A steering shaft needs its upper bearing held, and the pulley room below it closed, by one part. Heights count from the underside of the vehicle's 5 mm floor plate, which is cut out 1.5 mm clear of the part where that rises through it. The part lies against that underside in a 5 mm step of the housing, whose rim has 52 mm radius about the shaft and runs straight to 36 mm radius about the motor, 117.2 mm away, with M5 screws at 47 mm radius at 75, 180 and 285°, and 5 mm dowels 62 mm along and 39 mm to each side; the step ends 72.5 mm from the axis, toward the motor. The pulley's 38 mm hub reaches up to 8 mm. The bearing, 20 x 32 x 7 mm, starts at 24 mm on a shoulder of the 25 mm shaft, must float lengthwise and takes 410 N sideways. An encoder's reader, 25 x 35 mm, stands at 33 mm, centred 38.5 mm toward the motor, with M3 screws at 43 mm, 14 mm to each side. Quantity: 800 a year.

The bearing sits well above the floor plate, so the lid is a 5 mm plate with a tower through it. Milling both from one piece of 6061 ties the bearing seat directly to the dowel holes, which set the shaft upright.

The tower has a 25 mm radius, which leaves 9 mm round the bearing. From below it is bored 41 mm wide and 18 mm above the datum, to clear the turning hub; the wall there is still 4.5 mm. The load bends the tower by only 410 N × 30 mm = 12 N m.

The seat is H7 and 0.2 mm deeper than the bearing's place, so the bearing slides and never fights the lower one over length. A 28.5 mm hole below it lets the shaft through.

Toward the motor the tower runs out into an arm, 36 mm across at its end, whose top is level with the tower's rim. The reader stands there on two M3 threads, 9 mm deep.

The part in CadQuery (millimetres):

```python
"""Steering lid.

z counts from the ground under the wheels: the floor plate's underside, the brief's datum, is at z = 152.
x runs from the shaft's axis toward the motor, and angles count from it.
"""

import math
import cadquery as cq

PITCH = {3: 0.5, 4: 0.7, 5: 0.8, 6: 1, 8: 1.25, 12: 1.75}  # ISO metric coarse
CLEAR = {3: 3.4, 4: 4.5, 5: 5.5, 6: 6.6, 8: 9}  # ISO 273 medium


def sin(a):
    return math.sin(math.radians(a))


def cos(a):
    return math.cos(math.radians(a))


def tan(a):
    return math.tan(math.radians(a))


def grid(xs, ys):
    return [(x, y) for x in xs for y in ys]


def both(v, about=0):
    return (about - v, about + v)


PAN_Z = 152
CASE_R = (52, 36)
CASE_WALL = 10
LID_T = 5
LID_END = 72
LID_Z = PAN_Z - LID_T
UPPER_BEARING, UPPER_BEARING_Z = (20, 32, 7), 176  # 6804
TOWER_R, TOWER_ARM, TOWER_TOP, TOWER_ROOM = 25, (51, 18), 185, (41, 170)  # on the lid, for that bearing and the encoder's reader
BELT_C = 117.2
CASE_SCREWS = [(cos(a) * (CASE_R[0] - CASE_WALL / 2), sin(a) * (CASE_R[0] - CASE_WALL / 2)) for a in (75, 180, 285)]
CASE_DOWELS = grid((62,), both(39))
DOWEL_D = 5
READER_SCREWS = grid((43,), both(14))
READER_THREAD = 9


def tapped(d, deep):
    """A cutter for a blind thread, with the core hole three pitches deeper."""
    core = round(d - PITCH[d], 1)
    end = deep + 3 * PITCH[d]
    return (
        cq.Workplane("XZ")
        .polyline([
            (0, 0),
            (d / 2, 0),
            (d / 2, -deep),
            (core / 2, -deep),
            (core / 2, -end),
            (0, -end - core / 2 / tan(70)),
        ])
        .close()
        .revolve(360, (0, 0, 0), (0, 1, 0))
    )


def level(z):
    return cq.Workplane("XY", origin=(0, 0, z))


def flipped(points):
    return [(x, -y) for x, y in points]


def lid_plate():
    big, small = CASE_R
    lean = math.degrees(math.asin((big - small) / BELT_C))
    a = (big * sin(lean), big * cos(lean))
    end = (LID_END, (big - LID_END * sin(lean)) / cos(lean))
    return (
        level(PAN_Z)
        .moveTo(*end)
        .lineTo(*a)
        .threePointArc((-big, 0), (a[0], -a[1]))
        .lineTo(end[0], -end[1])
        .close()
        .extrude(-LID_T)
    )


def tower():
    """Round the upper bearing, with an arm under the encoder's reader."""
    (x, y), r = TOWER_ARM, TOWER_R
    half = [(-r, r), (r / 2, r), (x, y)]
    return (
        level(PAN_Z)
        .polyline(half + flipped(half[::-1]))
        .close()
        .extrude(TOWER_TOP - PAN_Z)
        .edges("|Z and (not <X) and (not >X)").fillet(30)
        .edges("|Z and <X").fillet(r - 0.5)
        .edges("|Z and >X").fillet(4)
    )


LID_DOWEL_HOLE, LID_PASS, LID_SEAT_Z = DOWEL_D + 0.1, UPPER_BEARING[1] - 3.5, UPPER_BEARING_Z - 0.2  # the upper bearing floats

plate, top = level(PAN_Z), level(TOWER_TOP)
lid = (
    lid_plate()
    .union(tower())
    .copyWorkplane(top)
    .cskHole(UPPER_BEARING[1], UPPER_BEARING[1] + 0.8, 90, TOWER_TOP - LID_SEAT_Z)  # H7
    .copyWorkplane(top)
    .hole(LID_PASS)
    .cut(level(LID_Z).circle(TOWER_ROOM[0] / 2).extrude(TOWER_ROOM[1] - LID_Z))  # for the pulley's hub
    .copyWorkplane(plate)
    .pushPoints(CASE_SCREWS)
    .hole(CLEAR[5], LID_T)
    .copyWorkplane(plate)
    .pushPoints(CASE_DOWELS)
    .hole(LID_DOWEL_HOLE, LID_T)
)
for x, y in READER_SCREWS:
    lid = lid.cut(tapped(3, READER_THREAD).translate((x, y, TOWER_TOP)))

result = lid
```
